This is the large wheel of a 6:1 right-angle stage, running at 333 rpm in grease with up to 21 N m at peak. We need 3,000 a year and have no machine that generates or laps bevel gears.

Heights are below the pinion's axis. The pinion is a cylinder with six teeth: normal module 1.25, 20 degrees, 43 degrees right-hand, 13.6 mm over the tips, 8.75 at the roots. Its axis passes 11 mm to the side of your shaft's. Its full teeth run from 16.1 to 26.1 mm beyond your shaft, measured along the pinion.

Your seat is ground to 17.025 mm, from a collar at 10 mm to a retaining ring at 26 mm, with a 5 × 5 × 14 key sunk 3 mm. The case wall stands 29 mm from your shaft's axis. Deeper than 20.5 mm, a boss leaves only 22 mm.

The pinion is a cylinder, so the 36 teeth can lie in a flat plane at constant depth. That lets an ordinary mill cut them gap by gap. Each flank follows the path of the pinion's tooth as the two roll.

The toothed band runs from 22.5 to 28 mm radius. Along the pinion that is 19.6 to 25.8 mm, inside its full teeth, and it clears the wall by 1 mm. Tips at 4.8 mm and roots at 7.1 mm clear the pinion's root and tip. Each flank falls away by 0.01 mm at both ends, so a small shaft error doesn't load a tooth's end.

The disc stops at 15 mm depth, above the boss, and a 28 mm hub carries on to the retaining ring. The 17.00 mm bore gives a press of 0.025 mm. The steel is 16MnCr5, case-hardened and superfinished, since the pair can't be lapped, then ground in the bore.

The part in CadQuery (millimetres):

```python
"""Ring gear."""

import math
import cadquery as cq


class Gear:
    def __init__(self, module, teeth, helix, shift, addendum, backlash):  # shift and addendum in modules; + is a right hand
        self.module = module
        self.teeth = teeth
        self.helix = helix
        self.shift = shift
        self.addendum = addendum
        self.backlash = backlash


LEAD_IN = 0.5
CROSS_CIRCLIP = (17, 16.2, 1, 2.3)
CROSS_KEY = (5, 5, 14, 3)
KEY_PLAY = 0.3
CENTRES, OFFSET = 54, 11
CROSS_AT = (math.sqrt(CENTRES**2 - OFFSET**2), -OFFSET)
HYPOID_PINION = Gear(module=1.25, teeth=6, helix=43, shift=0.65, addendum=1.35, backlash=0.06)
RING_TEETH, RING_INNER, RING_OUTER, RING_BACKLASH, RING_CROWN = 36, 22.5, 28, 0.1, 0.01  # crown: each flank falls away so far at both its ends
RING_TOP, RING_FOOT, RING_ROOT, RING_WEB, RING_BACK, RING_END = -4.8, -6.4, -7.1, -10, -15, -26  # below the pinion's axis
RING_ROOT_R, RING_HUB_D = 0.8, 28
HYPOID_RATIO = RING_TEETH / HYPOID_PINION.teeth
PINION_Y = 67.5


def slope(degrees):
    return math.tan(math.radians(degrees))


def polar(r, degrees):
    return r * math.cos(math.radians(degrees)), r * math.sin(math.radians(degrees))


def keyway_top(key, d):
    return d / 2 - key[3] + key[1] + KEY_PLAY


def keyway(width, top, length=200):
    return cq.Workplane("XY").box(top, width, length, centered=(False, True, True))


def pitch_radius(gear):
    return gear.module * gear.teeth / 2 / math.cos(math.radians(gear.helix))


def tip_radius(gear):
    return pitch_radius(gear) + gear.addendum * gear.module


def twist(gear):
    """Radians by which the teeth wind in a millimetre."""
    return slope(gear.helix) / pitch_radius(gear)


def half_tooth(gear, r):
    """Half the angle that an involute tooth of 20 degrees takes at a radius."""
    involute = lambda a: math.tan(a) - a
    pressure = math.atan(slope(20) / math.cos(math.radians(gear.helix)))
    base = pitch_radius(gear) * math.cos(pressure)
    at_pitch = (math.pi / 2 + 2 * gear.shift * slope(20) - gear.backlash / gear.module) / gear.teeth
    return at_pitch + involute(pressure) - involute(math.acos(min(base / r, 1)))


def ring_flank(r, z, side):
    """The angle of a flank of the ring gear's first gap: as far as the pinion's tooth reaches there while the two roll."""
    pinion, reach = HYPOID_PINION, []
    across = math.sqrt((tip_radius(pinion) + 0.03) ** 2 - z * z)
    crown = RING_CROWN * ((2 * r - RING_INNER - RING_OUTER) / (RING_OUTER - RING_INNER)) ** 2
    for k in range(-60, 61):
        v = across * k / 60
        place = math.asin((OFFSET + v) / r)
        along = CROSS_AT[0] + r * math.cos(place) - PINION_Y
        turn = math.atan2(v, -z) - twist(pinion) * along
        reach.append(side * (place - turn / HYPOID_RATIO) + half_tooth(pinion, math.hypot(v, z)) / HYPOID_RATIO)
    return math.degrees(side * (max(reach) + (RING_BACKLASH / 2 + crown) / r))


def ring_section(r):
    """Across the first gap at a radius: the points of its two flanks from the top down, and the bottom of its root."""
    middle = (ring_flank(r, RING_FOOT, -1) + ring_flank(r, RING_FOOT, 1)) / 2
    in_plane = lambda angle: r / math.cos(math.radians(angle - middle))

    def point(z, side):
        half = side * (ring_flank(in_plane(ring_flank(r, z, side)), z, side) - middle)
        angle = middle + side * max(half, math.degrees(RING_ROOT_R / r))
        return cq.Vector(*polar(in_plane(angle), angle), z)

    levels = [RING_TOP + 0.1 + (RING_FOOT - RING_TOP - 0.1) * k / 4 for k in range(5)]
    return [point(z, -1) for z in levels], [point(z, 1) for z in levels], cq.Vector(*polar(r, middle), RING_ROOT)


def ring_gap():
    """One curved tooth space of the ring gear, with a round root."""
    sections = []
    for k in range(6):
        left, right, root = ring_section(RING_INNER - 0.4 + (RING_OUTER - RING_INNER + 0.8) * k / 5)
        sections.append(cq.Wire.assembleEdges([
            cq.Edge.makeSpline(left),
            cq.Edge.makeThreePointArc(left[-1], root, right[-1]),
            cq.Edge.makeSpline(right[::-1]),
            cq.Edge.makeLine(right[0], left[0]),
        ]))
    return cq.Solid.makeLoft(sections)


def wheel_bore(d, start, end):
    r = d / 2
    return [(r + LEAD_IN, end), (r, end - LEAD_IN), (r, start + LEAD_IN), (r + LEAD_IN, start)]


RING_BLANK = [(RING_HUB_D / 2 - LEAD_IN, RING_END), (RING_HUB_D / 2, RING_END + LEAD_IN), (RING_HUB_D / 2, RING_BACK - 2), (RING_HUB_D / 2 + 2, RING_BACK),
              (RING_OUTER - 1, RING_BACK), (RING_OUTER, RING_BACK + 1),
              (RING_OUTER, RING_TOP), (RING_INNER, RING_TOP), (RING_INNER, RING_WEB + 1), (RING_INNER - 1, RING_WEB)]

d = CROSS_CIRCLIP[0]
gear = (
    cq.Workplane("XZ")
    .polyline(RING_BLANK + wheel_bore(d, RING_END, RING_WEB))
    .close()
    .revolve(360, (0, 0, 0), (0, 1, 0))
    .cut(keyway(CROSS_KEY[0], keyway_top(CROSS_KEY, d)))
)
gap = ring_gap()
gaps = [gap.moved(cq.Location((0, 0, 0), (0, 0, 1), 360 / RING_TEETH * k)) for k in range(RING_TEETH)]

result = cq.Workplane(obj=gear.val().cut(*gaps).clean())
```
